A welding lathe's spindle needs a face that work holders bolt to. Datum: the spindle's end face, y = 0, outward positive, in mm.

1. The spindle is 70 in outside diameter, with six M6 threads on a 55 circle in its end. A bush of 40 outside diameter sits flush in its mouth and must not creep out.
2. A 30 mm round ram slides out through the middle.
3. Chucks and fixtures have a 125 register recess, 5 deep, and three M10 screws on a 140 circle that reach 16 into this part.
4. A copper braid's lug with an 8.4 hole lands 48 from the axis.
5. The housing's cap lies 40 behind the datum.
6. Loads: 120 N m peak torque, 56.5 kg of work plus a 9 kg chuck, 200 A.
7. 24 a year.

Work runs only as true as this plate, so it centres on the spindle's 70 mm outside over a 6 mm deep bore and carries a 125 mm register, 4 mm high, at the front. C45 steel stands up to chucks being changed. It is turned in two chuckings, then drilled and tapped.

The disc is 160 mm across, which leaves 5 mm outside the M10 threads, and 22 mm thick, more than the 16 mm the screws need. Six sunk M6 screws hold it. At 9 kN of preload and a friction of 0.15 they carry 6 x 9,000 x 0.15 x 0.0275 = 223 N m, against 120.

The 38.1 mm bore clears the ram and overlaps the rim of the 40 mm bush, so the bush can't work out. A tapped M8 hole takes the braid's lug on bare metal.

CAD program (CadQuery, mm):

```python
"""Nose plate. The spindle's end face, y = 0 in the brief, lies at y = 418 here; +Y points outward."""

import math
import cadquery as cq

PLAY = 0.05
BORE = 38.1
SEAL_D = 70
SPINDLE_Y = (9, 418)
NOSE_D, NOSE_Y, REGISTER = 160, (412, 434), (125, 4)  # DIN 6350 chuck register
BRAID_R, BRAID_ANGLE = 48, 120

front = NOSE_Y[1] + REGISTER[1]
seal_r = (SEAL_D + PLAY) / 2
register_r = (REGISTER[0] - PLAY) / 2

# Half the section, turned about the Y axis
body = (
    cq.Workplane("XY")
    .polyline([
        (seal_r, NOSE_Y[0]),
        (NOSE_D / 2, NOSE_Y[0]),
        (NOSE_D / 2, NOSE_Y[1]),
        (register_r, NOSE_Y[1]),
        (register_r, front),
        (BORE / 2, front),
        (BORE / 2, SPINDLE_Y[1]),
        (seal_r, SPINDLE_Y[1]),
    ])
    .close()
    .revolve(360, (0, 0, 0), (0, 1, 0))
)
body = body.faces("<Y").edges(cq.selectors.RadiusNthSelector(0)).chamfer(0.5)
body = body.faces(">Y").edges().chamfer(0.5)
body = body.edges(cq.selectors.RadiusNthSelector(-1)).chamfer(1)

# On ZX, angles run from +Z toward +X
braid = (
    BRAID_R * math.cos(math.radians(BRAID_ANGLE)),
    BRAID_R * math.sin(math.radians(BRAID_ANGLE)),
)
result = (
    body
    # Nose screws, M6
    .copyWorkplane(cq.Workplane("ZX", origin=(0, front, 0)))
    .polarArray(55 / 2, 0, 360, 6)
    .cboreHole(6.6, 11, 7)
    # Chuck screws, M10, tapped through
    .copyWorkplane(cq.Workplane("ZX", origin=(0, NOSE_Y[1], 0)))
    .polarArray(140 / 2, 60, 360, 3)
    .hole(10)
    # Braid screw, M8: the thread, and the tap drill two pitches deeper
    .copyWorkplane(cq.Workplane("ZX", origin=(0, front, 0)))
    .pushPoints([braid])
    .hole(8, 15)
    .copyWorkplane(cq.Workplane("ZX", origin=(0, front, 0)))
    .pushPoints([braid])
    .hole(6.8, 15 + 2 * 1.25)
)
```
